Turning the door handle of an indoor switch cabinet must latch the door at three points. This part sits on the handle's spindle, works two rods and forms the middle latch itself. Distances are from the spindle's axis.

- Spindle: 8 mm square, 2.8 mm long in the part, with an M6 screw that clamps the part on its end. It turns 90° between detents.
- Two vertical rods, guided 800 mm above and below, move outward by about 18 mm as it latches. Each hangs on a 6 mm pin.
- Latched, it reaches behind a cabinet flange whose edge is 29 mm to the side, with at least 10 mm of overlap. The cabinet wall is at 55.5 mm.
- Released, it stays within 29 mm on that side.
- A pull of 300 N on the shut door may rest on the middle latch alone.
- One per cabinet, 600 cabinets a year.

A flat plate does all three jobs, so it is laser cut and zinc plated, with no bends. It is 3 mm thick because the spindle is 2.8 mm long: the screw then clamps the plate and not the spindle's end.

The tongue reaches 45 mm, which puts 45 − 29 = 16 mm behind the flange. It tapers from 26 to 22 mm. At the edge of the square hole, 300 N × 25 mm on 26 × 3² / 6 = 39 mm³ gives 192 MPa, so I take S355.

The pin holes lie opposite each other, 21 mm across and 3 mm along from the axis. A quarter turn moves each pin from 3 to 21 mm along its rod, the 18 mm asked for. It also carries the pins 3 mm past dead centre, so a rod that is pushed back turns the cam away from release.

Round the pins the arms have a 7 mm radius. Released, they reach 28 mm and clear the flange by 1 mm.

CAD program (build123d, mm):

```python
"""Latch cam."""

from math import cos, radians, sin
from build123d import *

def turned(point, angle, about=(0, 0)):
    """A point given from a pivot, turned about that pivot."""
    c, s = cos(radians(angle)), sin(radians(angle))
    return about[0] + point[0] * c - point[1] * s, about[1] + point[0] * s + point[1] * c


HEIGHT = 1727
CAM_T, CAM_PIN, CAM_TONGUE, SPINDLE = 3, (-21, 3), (26, 22, 45), 8  # the tongue: root, tip, reach
LATCH_EYE = 7
LATCH_PIN = 6


def outline(plane, points):
    """A polygon; a corner with a third number is rounded to that radius."""
    if sum(a[0] * b[1] - b[0] * a[1] for a, b in zip(points, points[1:] + points[:1])) < 0:
        points = points[::-1]
    with BuildSketch(plane) as shape:
        Polygon(*[p[:2] for p in points], align=None)
        for p in points:
            if len(p) == 3:
                fillet(shape.vertices().sort_by_distance((*p[:2], 0))[0], p[2])
    return shape.sketch


def circles(plane, centres, d=None):
    """Circles of diameter d, or each of the diameter that follows its centre."""
    with BuildSketch(plane) as shape:
        for centre in centres:
            with Locations(centre[:2]):
                Circle((d or centre[2]) / 2)
    return shape.sketch


THROUGH = dict(amount=HEIGHT, both=True, mode=Mode.SUBTRACT)

root, tip, reach = CAM_TONGUE
side = [(root / 2, 0), (root / 2, -reach / 2, 20), (tip / 2, -reach, 4)]
with BuildPart() as cam:
    with BuildSketch():
        SlotCenterPoint((0, 0), CAM_PIN, 2 * LATCH_EYE)
        Circle(root / 2)
        add(outline(Plane.XY, side + [(-p[0], *p[1:]) for p in side[::-1]]))
        Rectangle(SPINDLE + 0.2, SPINDLE + 0.2, mode=Mode.SUBTRACT)  # 8 mm square spindle
    extrude(amount=CAM_T)
    extrude(circles(Plane.XY, [CAM_PIN, turned(CAM_PIN, 180)], LATCH_PIN + 0.2), **THROUGH)

result = cam.part
```
